Please design the short post that holds up the free end of a raised rail in our packing cell. The rail carries one stand of the product conveyor; its other end is fixed to the cell's frame.

Measured from the floor, the post stands on a frame rail whose top is at 300 mm, and the raised rail's underside is at 500 mm. Both rails are stainless box tube, 100 mm wide with 3 mm walls, and they run parallel, one straight above the other. The post belongs under the last 100 mm of the raised rail.

The conveyor, with someone leaning on its far end, puts about 1.5 kN down through the post. Everything here is wiped wet daily, so ledges and open gaps are unwelcome. We need 80 a year.

The gap between the rails is 500 − 300 = 200 mm, and that is the post's length. It is a piece of 100 x 100 x 3 mm stainless 304 box tube, sawn square at both ends, with one 3 mm vent hole.

Load does not set the section: 1.5 kN on about 1,150 mm² is 1.3 MPa. The width does. At 100 mm the post is flush with both rails and with the end of the upper one, so no ledge collects water. It can be welded all round, which closes the tube. Without a vent, the air shut in it, warmed from 20 to 100 °C, would gain about 27% in pressure and blow through the last of the weld. A 3 mm hole through one side at mid-height lets it out, and is welded shut and ground flush once the post has cooled. Its 3 mm wall matches the rails, so both sides of the weld take heat alike.

A narrower tube would carry the load too, but would leave ledges and resist sideways pushes less. The sawn ends are broken by 0.3 mm inside and out.

The part in build123d (millimetres):

```python
"""Step post, lying along x; its foot, 300 mm above the floor, is at x = 0."""

from typing import NamedTuple
from build123d import *

EDGE_BREAK = 0.3  # on both sides of the cut edges that a hand meets
TUBE, TUBE_WALL, TUBE_R = 100, 3, 4
SILL_Z = 300
VENT_D = 3  # lets warm air out while the ends are welded; welded shut and ground flush after cooling


class Section(NamedTuple):
    w: float
    h: float
    wall: float
    r: float


FRAME_TUBE, STEP_TUBE = Section(TUBE, TUBE, TUBE_WALL, TUBE_R), Section(TUBE, 50, TUBE_WALL, TUBE_R)
STEP_Z = 550


def tube(section, length, edge=EDGE_BREAK):
    """Box tube along x, its ends deburred inside and out."""
    w, h, wall, r = section
    with BuildSketch(Plane.YZ) as sketch:
        RectangleRounded(w, h, r)
        RectangleRounded(w - 2 * wall, h - 2 * wall, r - wall, mode=Mode.SUBTRACT)
    bar = extrude(sketch.sketch, length)
    if edge:
        chamfer(bar.edges().filter_by(Axis.X, reverse=True), edge)


section = FRAME_TUBE
length = STEP_Z - STEP_TUBE.h - SILL_Z

with BuildPart() as part:
    tube(section, length)
    with Locations((length / 2, 0, (section.h - section.wall) / 2)):  # through one wall only
        Cylinder(VENT_D / 2, section.wall, mode=Mode.SUBTRACT)

result = part.part
```
